A forearm of 80 mm square S355 tube hangs from a vertical shaft, and this piece joins them. Datum is the shaft's shoulder, 75 mm across, with a 2.5 mm fillet beneath it. Below the shoulder the shaft is 60.05 mm for 80 mm. A 16 × 10 × 50 mm key, centred 51 mm down, stands 4 mm out at 135° to the forearm's direction. A 12.5 mm hole crosses the shaft 40 mm down, square to the forearm, for a safety fastening. The tube's top wall lies 82 mm down. Air tubes leave the shaft's lower end and must pass. The joint bends with 2.3 kN m, carries about 2 kN downward, and may never let go. We need 40 per year, with no play in the swivel.

No play means a press fit. The bore is 60 mm on a 60.05 mm shaft and runs right through, so the air tubes pass. A 3 mm chamfer at the top clears the shaft's 2.5 mm fillet and lets the shoulder seat.

The body is 80 mm square S355 bar, 82 mm high, matching the tube below it for welding. At the flats its wall is 10 mm. The key's direction points into a corner of the square, where there is 26.6 mm of steel, so the 4.3 mm deep keyway doesn't weaken a flat.

A press fit alone shouldn't hold a load over people. Two 12 mm dowels go in from opposite sides, tight in 11.97 mm holes here and loose in the shaft. They carry only if the fit slips, and the key lines up their holes.

The bar is sawn, milled out and broached. The bore is finished after welding to the forearm.

The model, in CadQuery:

```python
"""Forearm hub."""

import cadquery as cq

DOWEL_GRIP = 0.03  # holes for m6 dowels are reamed so much under size
ELBOW_BEARING = dict(bore=60, od=95, width=23, cup=17.5, rollers=26)
KEY_W = 16
KEY_OUT = 4.3
FORE = 80
HUB_H = 82
HUB_CHAMFER = 3
HUB_KEY_TURN = 135
DOWEL_D = 12
DOWEL_DOWN = 40


hub = (
    cq.Workplane("XY")
    .rect(FORE, FORE)
    .circle(ELBOW_BEARING["bore"] / 2)
    .extrude(-HUB_H)
    .faces(">Z")
    .edges("%CIRCLE")
    .chamfer(HUB_CHAMFER)
)

keyway = (
    cq.Workplane("XY")
    .box(ELBOW_BEARING["bore"] / 2 + KEY_OUT, KEY_W, 2 * HUB_H, centered=(False, True, True))
    .rotate((0, 0, 0), (0, 0, 1), HUB_KEY_TURN)
)

dowel = (
    cq.Workplane("XZ", origin=(0, 0, -DOWEL_DOWN))
    .circle((DOWEL_D - DOWEL_GRIP) / 2)
    .extrude(FORE, both=True)
)

result = hub.cut(keyway).cut(dowel)
```
